Taking heights from the lid's lower edge and distances from its axis, this clear cover closes a spout (18 mm bore, lip at 35.3) and turns on a 3 mm pin, 36.6 behind and 22.5 up, between lugs 22.6 mm apart, to stop at 170° on a shelf that slopes 20° and passes 4.2 mm from the pin. Below it the lid's deck lies at 22, raised to 25.3 within 24.9 mm of the axis; in front, a 10 mm wide hook reaches back to 32.1 from the axis with its underside at 24.65, and a locking loop with a 19.1 mm opening closes over at 30.5. It carries a seal pad 24.4 mm across and 4 thick with a 5 mm stem bore, a vent plug 17 behind the axis, and a coloured band with four clips; a spring leg of 0.6 mm wire lifts it beside the pin. It takes 50 N at its front edge, shut or open; 200,000 a year.

The cover must be clear and tough, so it is injection moulded in copolyester with a 1.7 mm dome.

In front, a hollow nose surrounds the hook. The hook reaches 1.4 mm over a bar across it, with 0.25 mm of play. The nose's top is at 30.35 mm in front and rises backwards with 1° of draft. It leaves the locking loop 0.08 mm at the tightest place, so the loop takes a pull before the hook does. Two ribs behind the nose meet the raised deck after 0.2 mm and stop the bar from sliding off the hook.

Behind, two knuckles carry the pin. Their sloping backs land flat on the shelf at 170°, and two braces lead the load into the dome.

Under the crown, a ring boss backs the seal between 13.6 and 16.6 mm diameter, inside the spout's lip, so the pad's edge can flex. The 6 mm peg has a small bead to hold the seal. It is slit so that its halves bend in as the tool strips the bead; the pin that forms its bore and slit must be drawn first, to give them room. Four slots take the band's clips.

The model, in FreeCAD:

```python
"""Flip cover."""

import FreeCAD as App
import Part
from FreeCAD import Vector
from math import cos, radians, sin, sqrt, tan

DRAFT = 1
PLAY = 0.2
RING_R, RING_T = 22.6, 3
BOWL_RIM_Z = 0.8
RIM_R = 31.7
DECK_Z = 22
SEAT_Z = 19
RECESS_R, ROOF_Z, DECK = RING_R + 0.3, SEAT_Z + 0.5 + RING_T + BOWL_RIM_Z, 2  # the lid's recess, which takes the ring of an infuser basket, and the deck over it
BEAD = 0.25  # small enough to strip off the core
STEP_R, STEP_Z, STEP_EDGE = RECESS_R + DECK, ROOF_Z + DECK, 1.4  # the raised deck over the recess
SPOUT_Z = 35.3
VENT_Y = 17
PIVOT_Y = -32.75
HOUSING_W = 18.4
HOUSING_Y = -36.2
HOUSING_CORNER = 4.5
HOUSING_WALL = 2
POCKET_W = 14
POCKET_CORNER = 2.4
FLOOR_Y = -29.6
NOSE_Z, NOSE_EDGE = 30.35, 0.4  # the latch snaps over this edge, pressing the cover 0.5 down from the hook
CATCH_Y, CATCH_Z = -33.5, 24.4
LATCH_T = 5
BACKSTOP_W = 10
BACKSTOP_H = 2.5
COVER_Z = DECK_Z + 0.5  # the gap lets the cover be pressed past the hook and the latch
COVER_BEAD, COVER_SHOULDER = (29.8, 25.7), (27.9, 32)
DOME_Z, DOME_R, COVER_WALL, TRIM_T = 11, 33.5, 1.7, 1.4
CROWN_A, CROWN_B, CROWN_FOOT_Z, CROWN_EDGE, CROWN_Z = 14.5, 19, 38, (10, 44.4), 45.4
NOTCH_R = 26
SCOOP_R, SCOOP_DEPTH = 5.4, 1.4
CLIPS, CLIP_ANGLE, CLIP_W = 4, 45, 4
CLIP_T = 1.1
CLIP_Z = 27.6
BARB = 0.45
SEAL_T = 4
SEAL_SQUEEZE = 1
BACKING_R = (6.8, 8.3)  # this ring backs the pad inside the spout's lip, so that the pad's edge flexes
STEM_R = 5.2
STEM_H = 4.5
PEG_R = 3
PEG_WALL = 1.2
SLIT = 1.2
STUD_D = 2.4
STUD_Z = 31
SEAL_Z = SPOUT_Z - SEAL_SQUEEZE
STAY_T, STAY_ANGLE = 1.4, 9  # two ribs behind the nose bear on the raised deck, and keep the catch under the hook
HINGE_Y = 36.6
HINGE_D = 3
KNUCKLE_R = 4.2
HEEL_RISE = 30
KNUCKLE_X, LUG_X = (6.6, 11), (11.3, 15.5)
BRACE_T, BRACE_Y = 3.2, (20, 9.5)
WIRE, WIND_R, WIND_PITCH, WINDS, LEG_L, LEG_RISE = 0.6, 2, 0.63, 18, 11, 38  # the hinge pin is the coil's arbor
WRAP = 360 * WINDS + 180 - LEG_RISE
WIND_L = WIND_PITCH * WRAP / 360
ORIGIN, X, Z = Vector(0, 0, 0), Vector(1, 0, 0), Vector(0, 0, 1)
SEAM_ANGLE = 73  # the seams of the revolved walls run into a knuckle and its brace


def on_dome(radius, z):
    """The point at height z on a sphere about the dome's centre."""
    return sqrt(radius**2 - (z - DOME_Z) ** 2), z


def cap_radius(r, drop):
    """The radius of a cap that is level on the axis and falls by drop at r."""
    return (r**2 + drop**2) / (2 * drop)


def half_section(*points):
    """The sides (start, end, arc centre) of an anticlockwise half section.

    A point's third number is the radius of the arc that leads to it.
    """
    sides = []
    for before, point in zip(points[-1:] + points[:-1], points):
        start, end = Vector(before[0], 0, before[1]), Vector(point[0], 0, point[1])
        centre = None
        if len(point) == 3:
            half = (end - start) * 0.5
            inward = Vector(-half.z, 0, half.x).normalize()
            centre = start + half + inward * sqrt(point[2] ** 2 - half.Length**2)
        sides.append((start, end, centre))
    return sides


def depth_inside(side, point):
    """How far a point lies inside a side, and the inward direction there."""
    start, end, centre = side
    if centre is None:
        along = end - start
        inward = Vector(-along.z, 0, along.x).normalize()
        return (point - start).dot(inward), inward
    spoke = centre - point
    depth = (start - centre).Length - spoke.Length
    return depth, spoke.normalize()


def rounded(outline, radius, *corners):
    """A half section to revolve, with its corners rounded."""
    sides = list(outline)
    for r, z in corners:
        corner = Vector(r, 0, z)
        i = min(range(len(sides) - 1), key=lambda k: (sides[k][1] - corner).Length)
        before, after = sides[i], sides[i + 1]
        corner = before[1]
        n1, n2 = depth_inside(before, corner)[1], depth_inside(after, corner)[1]
        depth = radius if n1.x * n2.z > n1.z * n2.x else -radius  # negative in a hollow corner
        centre = corner
        for _ in range(12):  # home in on the point at that depth from both sides
            d1, n1 = depth_inside(before, centre)
            d2, n2 = depth_inside(after, centre)
            e1, e2 = depth - d1, depth - d2
            det = n1.x * n2.z - n1.z * n2.x
            centre = centre + Vector((e1 * n2.z - e2 * n1.z) / det, 0, (e2 * n1.x - e1 * n2.x) / det)
        first = centre - depth_inside(before, centre)[1] * depth
        last = centre - depth_inside(after, centre)[1] * depth
        sides[i : i + 2] = [(before[0], first, before[2]), (first, last, centre), (last, after[1], after[2])]
    return sides


def side_edge(start, end, centre):
    """The edge of one side of a half section."""
    if centre is None:
        return Part.LineSegment(start, end).toShape()
    spoke = ((start + end) * 0.5 - centre).normalize()
    return Part.Arc(start, centre + spoke * (start - centre).Length, end).toShape()


def revolved(half, seam=0):
    """A half section, revolved about the z axis."""
    face = Part.Face(Part.Wire([side_edge(*side) for side in half]))
    return face.revolve(ORIGIN, Z, 360).rotated(ORIGIN, Z, seam)


def prism(points, direction):
    """A polygon, extruded."""
    return Part.Face(Part.makePolygon(points + points[:1])).extrude(direction)


def side_prism(points, half_width):
    """A polygon in y and z, extruded to both sides of the middle."""
    return prism([Vector(-half_width, y, z) for y, z in points], X * (2 * half_width))


def u_form(y, width, closed_z, open_z, corner):
    """A U seen from the front, round at closed_z and square at open_z."""
    x = width / 2
    bend = corner * (1 - sqrt(0.5))
    a, b = Vector(-x, y, open_z), Vector(-x, y, closed_z - corner)
    c, d = Vector(-x + corner, y, closed_z), Vector(x - corner, y, closed_z)
    e, f = Vector(x, y, closed_z - corner), Vector(x, y, open_z)
    sides = [
        Part.LineSegment(a, b),
        Part.Arc(b, Vector(-x + bend, y, closed_z - bend), c),
        Part.LineSegment(c, d),
        Part.Arc(d, Vector(x - bend, y, closed_z - bend), e),
        Part.LineSegment(e, f),
        Part.LineSegment(f, a),
    ]
    return Part.Wire([side.toShape() for side in sides])


def u_block(y, width, closed_z, open_z, corner, depth, draft):
    """A U that runs back from y, and narrows by the draft."""
    lean = depth * tan(radians(draft))
    near = u_form(y, width, closed_z, open_z, corner)
    far = u_form(y + depth, width - 2 * lean, closed_z - lean, open_z, corner - lean)
    return Part.makeLoft([near, far], True, True)


def rectangle(x, y, z, length, width):
    """A level rectangle about its centre."""
    a, b = length / 2, width / 2
    corners = [(-a, -b), (a, -b), (a, b), (-a, b), (-a, -b)]
    return Part.makePolygon([Vector(x + dx, y + dy, z) for dx, dy in corners])


def drafted_block(foot, length, width, height, draft):
    """A block that stands centred on its foot, and narrows by the draft."""
    lean = 2 * height * tan(radians(draft))
    x, y, z = foot
    bottom = rectangle(x, y, z, length, width)
    top = rectangle(x, y, z + height, length - lean, width - lean)
    return Part.makeLoft([bottom, top], True, True)


def clip_slot():
    """The slot in the cover that a clip of the trim passes through."""
    length = CLIP_T + BARB + 0.5
    return drafted_block((NOTCH_R + 0.1 - length / 2, 0, CLIP_Z - 1), length, CLIP_W + 0.6, 12, -DRAFT * 0.6)


def spring_groove():
    """The groove in the cover's rim that the hinge spring's leg lifts it by."""
    x, height = WIND_L / 2, WIND_R + WIRE / 2
    top = 0.7 - height / tan(radians(87))
    points = [(x - 0.7, COVER_Z), (x + 0.7, COVER_Z), (x + top, COVER_Z + height), (x - top, COVER_Z + height)]
    return prism([Vector(px, HINGE_Y, pz) for px, pz in points], Vector(0, -LEG_L - 1, 0))


def peg_slit():
    """The slit that lets the halves of the seal's peg bend in as its bead leaves the mould."""
    return drafted_block((0, 0, SEAL_Z + SEAL_T), SLIT, 2 * STEM_R, STEM_H + 0.2, DRAFT)


inner_r = DOME_R - COVER_WALL
dome_foot = on_dome(DOME_R, COVER_SHOULDER[1])
heel = HINGE_Y + KNUCKLE_R * sin(radians(HEEL_RISE)), COVER_Z + KNUCKLE_R * cos(radians(HEEL_RISE))
cover_outline = half_section(
    (RIM_R, COVER_Z),
    (*COVER_BEAD, 4.5),
    COVER_SHOULDER,
    dome_foot,
    (0, DOME_Z + DOME_R, DOME_R),
    (0, COVER_Z),
)
cover = revolved(rounded(cover_outline, 0.8, COVER_SHOULDER), SEAM_ANGLE)

# The oval crown stands up through the trim.
crown_foot = on_dome(DOME_R + TRIM_T / 2, CROWN_FOOT_Z)
crown_outline = half_section(
    crown_foot,
    (*CROWN_EDGE, DOME_R),
    (0, CROWN_Z, cap_radius(CROWN_EDGE[0], CROWN_Z - CROWN_EDGE[1])),
    (0, crown_foot[1] - 1),
    (crown_foot[0], crown_foot[1] - 1),
)
crown = revolved(rounded(crown_outline, 4, CROWN_EDGE))
ellipse = Part.Ellipse(Vector(0, CROWN_B - 0.15, 0), Vector(CROWN_A - 0.15, 0, 0), ORIGIN)
oval = Part.Face(Part.Wire([ellipse.toShape()])).extrude(Z * (CROWN_Z + 1))
cover = cover.fuse(crown.common(oval))

# Nose: a hood round the button, with the catch bar across it
hood = u_block(HOUSING_Y, HOUSING_W, NOSE_Z, COVER_Z, HOUSING_CORNER, -HOUSING_Y - NOTCH_R, -DRAFT)
hood_edges = [e for e in hood.Edges if e.CenterOfMass.y < HOUSING_Y + 0.01 and e.CenterOfMass.z > COVER_Z + 1]
hood = hood.makeFillet(NOSE_EDGE, hood_edges)
pocket = u_block(HOUSING_Y, POCKET_W, NOSE_Z - HOUSING_WALL, COVER_Z - 1, POCKET_CORNER, FLOOR_Y - HOUSING_Y, DRAFT)
catch = side_prism(
    [(FLOOR_Y + 0.5, COVER_Z), (FLOOR_Y + 0.5, CATCH_Z), (CATCH_Y, CATCH_Z), (CATCH_Y, COVER_Z + 1.2), (CATCH_Y + 0.8, COVER_Z)],
    POCKET_W / 2 + 0.5,
)
cover = cover.fuse(hood.cut(pocket)).fuse(catch)

# The latch's backstop
backstop = Part.makeBox(BACKSTOP_W, 2.5, BACKSTOP_H, Vector(-BACKSTOP_W / 2, PIVOT_Y + LATCH_T / 2, NOSE_Z))
cover = cover.fuse(backstop)

# Two knuckles, whose sloping backs are the heel
root_y, top_z = COVER_SHOULDER[0] - 5, COVER_SHOULDER[1] + 0.6
middle = sum(KNUCKLE_X) / 2
end_x = -LUG_X[1]
arc_start, arc_end = Vector(end_x, HINGE_Y - KNUCKLE_R, COVER_Z), Vector(end_x, *heel)
knuckle_arc = Part.Arc(arc_start, Vector(end_x, HINGE_Y, COVER_Z - KNUCKLE_R), arc_end).toShape()
knuckle_back = Part.makePolygon([
    arc_end,
    Vector(end_x, heel[0] - (top_z - heel[1]) / tan(radians(HEEL_RISE)), top_z),
    Vector(end_x, root_y, top_z),
    Vector(end_x, root_y, COVER_Z),
    arc_start,
])
knuckles = Part.Face(Part.Wire([knuckle_arc] + knuckle_back.Edges)).extrude(X * (2 * LUG_X[1]))
knuckles = knuckles.cut(Part.makeCylinder((HINGE_D + PLAY) / 2, 2 * LUG_X[1] + 2, Vector(end_x - 1, HINGE_Y, COVER_Z), X))
knuckle_side = drafted_block((middle, HINGE_Y, COVER_Z), KNUCKLE_X[1] - KNUCKLE_X[0], 30, 12, DRAFT)
knuckle_side = knuckle_side.fuse(knuckle_side.mirror(Vector(0, 0, COVER_Z), Z))
knuckle = knuckles.common(knuckle_side)
cover = cover.fuse(knuckle).fuse(knuckle.mirror(ORIGIN, X))

# The room inside, less the seal's ring boss and peg, and two braces that carry the knuckles on into the dome
eave = on_dome(inner_r, CLIP_Z - 0.6)
boss_z, lean = SEAL_Z + SEAL_T, 0.08
outer, inner = BACKING_R[1] + lean, BACKING_R[0] - lean
roof = (outer, DOME_Z + sqrt(inner_r**2 - outer**2))
room_outline = half_section(
    eave,
    (*roof, inner_r),
    (BACKING_R[1], boss_z),
    (BACKING_R[0], boss_z),
    (inner, CROWN_Z - 2.4),
    (0, CROWN_Z - 2, cap_radius(inner, 0.4)),
    (0, COVER_Z),
    (RIM_R - 2, COVER_Z),
)
peg = [(-PEG_WALL, 0.5), (-0.4, 0.5), (BEAD, 1.5), (0, 1.8), (0.1, 7), (-PEG_WALL - 0.1, 7)]
room_half = rounded(room_outline, 0.4, roof, (inner, CROWN_Z - 2.4), (BACKING_R[1], boss_z))
room = revolved(room_half, SEAM_ANGLE)
room = room.cut(revolved(half_section(*[(PEG_R + r, boss_z + z) for r, z in peg]), 90))  # its seam falls in the slit

braces = side_prism(
    [(BRACE_Y[0], COVER_Z), (RIM_R, COVER_Z), (RIM_R, CROWN_Z), (BRACE_Y[1], CROWN_Z), (BRACE_Y[1], boss_z + 3)],
    LUG_X[1],
)
brace_lean = (CROWN_Z - COVER_Z) * tan(radians(DRAFT * 0.6))
near_y, far_y = BRACE_Y[1] - 1, RIM_R - 2


def brace_form(z, grow):
    """A brace's section at z, with its sides moved out by grow."""
    slant = (KNUCKLE_X[1] - middle - BRACE_T / 2) / (far_y - near_y)
    side = grow * sqrt(1 + slant**2)
    near_w = BRACE_T / 2 + side - slant * grow
    far_w = KNUCKLE_X[1] - middle + side + slant * grow
    points = [(-near_w, near_y - grow), (near_w, near_y - grow), (far_w, far_y + grow), (-far_w, far_y + grow)]
    return Part.makePolygon([Vector(middle + x, y, z) for x, y in points + points[:1]])


brace_side = Part.makeLoft([brace_form(COVER_Z, 0), brace_form(CROWN_Z, brace_lean)], True, True)
step_outline = half_section(  # they clear the lid's raised deck
    (0, DECK_Z),
    (STEP_R + 0.3, DECK_Z),
    (STEP_R + 0.2, STEP_Z + 0.3),
    (0, STEP_Z + 0.3),
)
step = revolved(rounded(step_outline, STEP_EDGE + 0.3, (STEP_R, STEP_Z)))
brace = braces.common(brace_side).cut(step)
room = room.cut(brace).cut(brace.mirror(ORIGIN, X))

# The stays behind the nose, a block for the spring's leg, and the plug's stud
stay = drafted_block((STEP_R + PLAY + 3, 0, COVER_Z), 6, STAY_T, 10, -DRAFT * 0.6)
for angle in (-90 - STAY_ANGLE, -90 + STAY_ANGLE):
    room = room.cut(stay.rotated(ORIGIN, Z, angle))
room = room.cut(drafted_block((WIND_L / 2, STEP_R + PLAY + 3, COVER_Z), 3.8, 6, 10, -DRAFT * 0.6))
stud = Part.makeCone(STUD_D / 2 - 0.05, STUD_D / 2 + 0.1, 9, Vector(0, VENT_Y, STUD_Z))
room = room.cut(stud)

cover = cover.cut(room).cut(peg_slit())

# A ledge, a slot and a nail scoop for each clip of the trim
ledge = Part.makeBox(2, CLIP_W + 0.4, 2.5, Vector(NOTCH_R - 0.2, -(CLIP_W + 0.4) / 2, CLIP_Z))
slot = clip_slot()
scoop = Part.makeCylinder(SCOOP_R, 2.8, Vector(NOTCH_R, 0, COVER_SHOULDER[1] - SCOOP_DEPTH + SCOOP_R), X)
for k in range(CLIPS):
    place = ORIGIN, Z, CLIP_ANGLE + k * 360 / CLIPS
    cover = cover.fuse(ledge.rotated(*place)).cut(slot.rotated(*place)).cut(scoop.rotated(*place))

cover = cover.cut(spring_groove())

result = cover.removeSplitter()
Part.show(result)
```
